Cabinet doors on a production machine swing on a pin at the top and another at the bottom. Design that pin, the same for both places.

- The frame's rail has a slot 8.2 mm wide. In it lies an M8 T-slot nut, threaded from 2 to 10.5 mm below the rail's face; the slot ends at 12.5 mm.
- The door's stile has a reamed hole, 7 mm in diameter and 11 mm deep, in each end.
- The opening is 684.5 mm high and the door 678 mm. The door must run 3 mm above the lower rail, resting on the pin.
- The door weighs about 5 kg. Someone may lean with 200 N on its free edge, 446 mm from the pins. Together with the weight this puts about 150 N sideways on each pin.
- It is tightened from the side with a thin spanner, in the gap under the door.
- Yearly need: 96.

One turned piece does three jobs: it screws into the nut, carries the door and guides it. Free-cutting steel suits a small threaded part, and nickel plating protects it.

The M8 thread is 10 mm long, so it uses the nut's depth without reaching the slot's floor. Above it a 14 mm collar bridges the 8.2 mm slot and clamps on the rail. The collar is 3 mm thick, which sets the door's gap, and its top face carries the weight. Two flats, 12 mm apart, take the spanner.

The pin is 6.93 mm in diameter for the 7 mm hole and 9 mm long, with a 0.5 mm chamfer to find it. At the top the gap is 3.5 mm, so 8.5 mm still engages.

Leaning puts 150 N about 7.5 mm above the rail, which is 10 mm above the lower end of the 6.4 mm thread relief. That gives about 59 MPa there, even without the collar's help.

The part in CadQuery (millimetres):

```python
"""Door pivot."""

import cadquery as cq

BOTH = (-1, 1)

PITCH = {3: 0.5, 4: 0.7, 5: 0.8, 6: 1, 8: 1.25, 10: 1.5, 16: 2, 20: 1.5, 22: 1.5}
RELIEF = {3: 1.6, 4: 1.6, 8: 2.5}
LEAD_IN = 0.5
DOOR_GAP = 3
PIVOT_PIN = 6.93
PIVOT_LENGTH = 9
PIVOT_COLLAR = 14
PIVOT_FLATS = 12
PIVOT_THREAD = 10


def turned(profile):
    """Revolves a profile of (diameter, z) about z."""
    return (
        cq.Workplane("XZ")
        .polyline([(d / 2, z) for d, z in profile])
        .close()
        .revolve(360, (0, 0, 0), (0, 1, 0))
    )


def threaded_end(size, length):
    """The profile of a thread that hangs from z = 0, with its relief and chamfer."""
    root, relief = size - 1.3 * PITCH[size], RELIEF[size]
    return [(0, -length), (root, -length), (size, -length + (size - root) / 2), (size, -relief), (root, -relief), (root, 0)]


tip = DOOR_GAP + PIVOT_LENGTH
pivot = turned([
    *threaded_end(8, PIVOT_THREAD),
    (PIVOT_COLLAR, 0),
    (PIVOT_COLLAR, DOOR_GAP),
    (PIVOT_PIN, DOOR_GAP),
    (PIVOT_PIN, tip - LEAD_IN),
    (PIVOT_PIN - 2 * LEAD_IN, tip),
    (0, tip),
])

flats = (
    cq.Workplane("XY")
    .pushPoints([(0, s * (PIVOT_FLATS / 2 + PIVOT_COLLAR) / 2) for s in BOTH])
    .rect(PIVOT_COLLAR, PIVOT_COLLAR - PIVOT_FLATS / 2)
    .extrude(DOOR_GAP)
)

result = pivot.cut(flats)
```
